- Job: the base of a robot's pedestal; it ties the pedestal to a floor plate.
- Datum: the robot's vertical axis; x to the rear, floor at z = 0.
- Floor plate: M12 anchors at x ±137, y ±136, with 18 mm heads; 12 mm dowels at x 0, y ±136.
- Standing on it: two 12 mm steel side walls with outer faces at y ±122, from x -134 to 150; a 12 mm front wall between them; a closed connector box from x -24 to 89, 212 wide.
- Overhead: six M12 screws with 18 mm heads on a 100 mm circle, the first at y 50. They are fitted from below once the pedestal is complete. Four of them lie inside the box, which must stay shut to dust.
- Loads: 2.5 kN m tilting in any direction, 2.4 kN m about the axis, both in a stop hit.
- Indoor welding shop; 300 a year.

The plate has to spread a tilting load and let a screwdriver through. I plasma-cut it from 15 mm S235, which welds to the walls, and face it to 14 mm after welding has pulled it.

At 316 x 300 mm it reaches 14 mm past the anchors sideways. Tilting sideways about its edge, two anchors share 2.5 kN m over 286 mm, 4.4 kN each. They sit 14 mm outside the wall, so a 50 mm strip bends at 4400 x 14 / 1633 = 38 MPa.

The two reamed 12 mm holes take the twist: 2.4 kN m / 0.272 m = 8.8 kN each, or 53 MPa on the hole's wall.

Six holes of 18.5 mm pass the screws' 18 mm heads. The four under the connector box are threaded M20 x 1.5 for plugs; the other two stay open. Anchor holes are 14 mm.

The part in FreeCAD (millimetres):

```python
"""Foot plate."""

import math
import FreeCAD as App
import Part
from FreeCAD import Vector


def polar(r, angle):
    return r * math.cos(math.radians(angle)), r * math.sin(math.radians(angle))


def bolt_circle(pcd, count, start=0):
    return [polar(pcd / 2, start + 360 * k / count) for k in range(count)]


def grid(xs, ys):
    return [(x, y) for x in xs for y in ys]


def holes(points, d, depth):
    return [Part.makeCylinder(d / 2, depth, Vector(x, y, 0)) for x, y in points]


carrier_pcd = 100
carrier_screws = 6
carrier_bolts = bolt_circle(carrier_pcd, carrier_screws, 90)

FOOT = 14
FOOT_LENGTH = 316
FOOT_WIDTH = 300
ANCHORS, ANCHOR_HOLE = grid((-137, 137), (-136, 136)), 14
FOOT_DOWELS = holes([(0, y) for y in (-136, 136)], 12, FOOT)  # they locate the robot on its floor plate
DRIVER_HOLE, DRIVER_PITCH = 20, 1.5  # for the driver of the J1 screws; plugs shut the four in the connector box
DRIVER_PLUGS = [point for point in carrier_bolts if point[0] > -1]
FOOT_HOLES = (holes(ANCHORS, ANCHOR_HOLE, FOOT)
              + holes([point for point in carrier_bolts if point not in DRIVER_PLUGS], DRIVER_HOLE - DRIVER_PITCH, FOOT)
              + holes(DRIVER_PLUGS, DRIVER_HOLE, FOOT))

foot = Part.makeBox(FOOT_LENGTH, FOOT_WIDTH, FOOT, Vector(-FOOT_LENGTH / 2, -FOOT_WIDTH / 2, 0))
foot = foot.makeFillet(10, [e for e in foot.Edges if e.BoundBox.ZLength > FOOT / 2])
foot = foot.cut(FOOT_HOLES + FOOT_DOWELS)

result = foot
Part.show(result)
```
